Thirty times a year we close the left end of a robot car's battery case, whose mouth lies at x = 33.2 from the case's centre (y rear, z up) and measures 102 x 22.5 mm with 1.8 mm walls, corners of 3.5 mm, a bottom rear one of 11 mm and a top front bevel of 10 x 7 mm; 4.8 mm bosses with 1.7 mm pilot holes stand at (y, z) = (-47.3, -7.5) and (47.3, 7.5), and the circuit board's front rail ends at y = 12. Behind the cover are a USB-A shell, 13.1 x 5.7 mm at (22, 0.8) and reaching x = 34.8, a micro-B socket that needs 8.6 x 3.5 mm at (38.5, -1.75), and charge lamps at (31.6, -2.2). A 2.8 mm high slot in the rear wall at z = -0.5 must be closed from the mouth in to x = 25.4, and pulling the USB plug can press the board on the cover with up to 35 N.

The cover is a 1.8 mm panel in PA12, sintered with its outer face down. That puts the outside at x = 35, so the USB shell ends 0.2 mm below it. The shell's opening is 13.85 x 6.45 mm, which lets a hand-soldered socket sit slightly off. The charging port has its own opening, and a 2.4 x 1.5 mm window shows the lamps.

Two lips, 2.5 mm deep with 0.25 mm play, locate the panel at top and bottom. They run from y = 13.65 to 44.65, between the third screw's boss and the rear one. A tongue 2.3 mm high reaches in to x = 25.4 and fills the unused part of the slot.

Three 2.2 x 6.5 mm tapping screws hold it, each with 4.7 mm in its boss. The panel is the weak point: on the two end screws alone it would see 9.4 × 60 = 560 N mm on 12 mm³ at 35 N, or 46 MPa, about PA12's yield. That leaves no margin, and a thumb on the panel is not a hold to rely on. So the third screw sits near the USB opening, at (y, z) = (11, -7.5). The load then lies between screws 36.3 mm apart in y: 35 × 11 × 25.3 / 36.3 = 270 N mm on the 8.7 mm³ left beside the USB opening, or 31 MPa with the lips left out, two thirds of yield.

The third screw needs a boss that the case doesn't have. We ask the case's designer for one like the other two, 4.8 mm with a 1.7 mm pilot hole, at (11, -7.5); without it the cover isn't fit for the 35 N.

The model, in CadQuery, has all three screw holes.

```python
"""Bank end cap. The left side panel with the ports. Two lips locate it in the sleeve, and a tongue closes the lever's slot."""

import cadquery as cq

LEAD_IN = 0.3  # chamfer on the lips' inner ends
PLAY = 0.25  # between a printed face and what slides past it
TAPPING_HOLE = 2.6
BANK_L, BANK_W, BANK_H, BANK_WALL, BANK_EDGE = 102, 70, 22.5, 1.8, 1.5
BEVEL_L, BEVEL_H, BEVEL_BLEND, PANEL_BLEND = 10, 7, 8, 1  # the top front corner: blended along the sleeve, crisp on the side panels
BANK_ROUND, BANK_CORNER = 11, 3.5  # the bottom rear corner, and the other two
BANK_SIDE = BANK_W / 2 - BANK_WALL
RIB_T, SPIGOT_L, BOSS_D, CAP_SCREWS = 1.2, 2.5, 4.8, [(-47.3, -7.5), (47.3, 7.5), (11, -7.5)]  # the screws' y and z; the third takes the pull of the USB plug
POWER_TOP = -3
USB_AT = (21.8, 22)
USB_Z = 3.8
USB_SOCKET = (14, 13.1, 5.7)
MICRO_AT, MICRO_Z, MICRO_HOLE = (30.25, 38.5), POWER_TOP + 1.25, (8.6, 3.5)  # USB micro-B charging socket
SWITCH_AT, SWITCH_H, SWITCH_LEVER, SWITCH_TRAVEL = (22, 45.2), 5, 2, 2  # car, off, torch
WINDOW_Y, WINDOW_W, WINDOW_H = 31.6, 2.4, 1.5  # the charge lamps shine through it


def block(xs, ys, zs):
    """A box between these bounds."""
    spans = (xs, ys, zs)
    return cq.Workplane().box(*[abs(b - a) for a, b in spans]).translate(tuple(sum(span) / 2 for span in spans))


def about(middle, width):
    return middle - width / 2, middle + width / 2


def bank_profile(inset, x, blend=BEVEL_BLEND):
    """The sleeve's section at x, smaller by inset all round."""
    y, z = BANK_L / 2, BANK_H / 2
    corners = {(-y, -z): BANK_CORNER, (y, -z): BANK_ROUND, (y, z): BANK_CORNER, (BEVEL_L - y, z): blend, (-y, z - BEVEL_H): blend}
    wire = cq.Wire.makePolygon([cq.Vector(x, *corner) for corner in corners], close=True)
    if inset:
        wire = wire.offset2D(-inset, "intersection")[0]
    face = cq.Face.makeFromWires(wire)
    for corner, radius in corners.items():
        point = cq.Vector(x, *corner)
        nearest = min(face.Vertices(), key=lambda v: (v.Center() - point).Length)
        face = face.fillet2D(radius - inset, [nearest])
    return cq.Workplane("YZ", origin=(x, 0, 0)).newObject([face.outerWire()]).toPending()


def bank_panel():
    """The flat side panel, from the sleeve's mouth outwards: a chamfer leads to it from the sleeve."""
    shoulder = BANK_W / 2 - BANK_EDGE
    sections = [bank_profile(0, shoulder), bank_profile(BANK_EDGE, BANK_W / 2, PANEL_BLEND + BANK_EDGE)]
    edge = cq.Solid.makeLoft([section.val() for section in sections], True)
    return bank_profile(0, BANK_SIDE).extrude(shoulder - BANK_SIDE).union(cq.Workplane(obj=edge))


SWITCH_Z = POWER_TOP + SWITCH_H / 2
SLOT_X, SLOT_H = about(SWITCH_AT[0], SWITCH_LEVER + 2 * SWITCH_TRAVEL + 0.8), SWITCH_LEVER + 0.8  # for the switch's lever

lips = (
    bank_profile(BANK_WALL + PLAY, BANK_SIDE)
    .extrude(-SPIGOT_L)
    .cut(bank_profile(BANK_WALL + PLAY + RIB_T, BANK_SIDE).extrude(-SPIGOT_L))
    .intersect(block((0, BANK_W), (CAP_SCREWS[2][0] + BOSS_D / 2 + PLAY, CAP_SCREWS[1][0] - BOSS_D / 2 - PLAY), (-BANK_H, BANK_H)))
    .edges("<X")
    .chamfer(LEAD_IN)
)
tongue = (
    bank_profile(0, SLOT_X[1])
    .extrude(BANK_SIDE - SLOT_X[1])
    .intersect(block((SLOT_X[1], BANK_SIDE), (BANK_L / 2 - BANK_WALL, BANK_L), about(SWITCH_Z, SLOT_H - 2 * PLAY)))
)
ports = (
    cq.Sketch()
    .push([(USB_AT[1], POWER_TOP + USB_Z)])
    .rect(USB_SOCKET[1] + 3 * PLAY, USB_SOCKET[2] + 3 * PLAY)
    .reset()
    .push([(MICRO_AT[1], MICRO_Z)])
    .rect(*MICRO_HOLE)
    .reset()
    .vertices()
    .fillet(0.5)
    .reset()
    .push(CAP_SCREWS)
    .circle(TAPPING_HOLE / 2)
    .reset()
    .push([(WINDOW_Y, POWER_TOP + WINDOW_H / 2)])
    .slot(WINDOW_W - WINDOW_H, WINDOW_H)
    .reset()
)
cap = (
    bank_panel()
    .union(lips)
    .union(tongue)
    .cut(cq.Workplane("YZ", origin=(BANK_SIDE, 0, 0)).placeSketch(ports).extrude(BANK_WALL))
)

result = cap
```
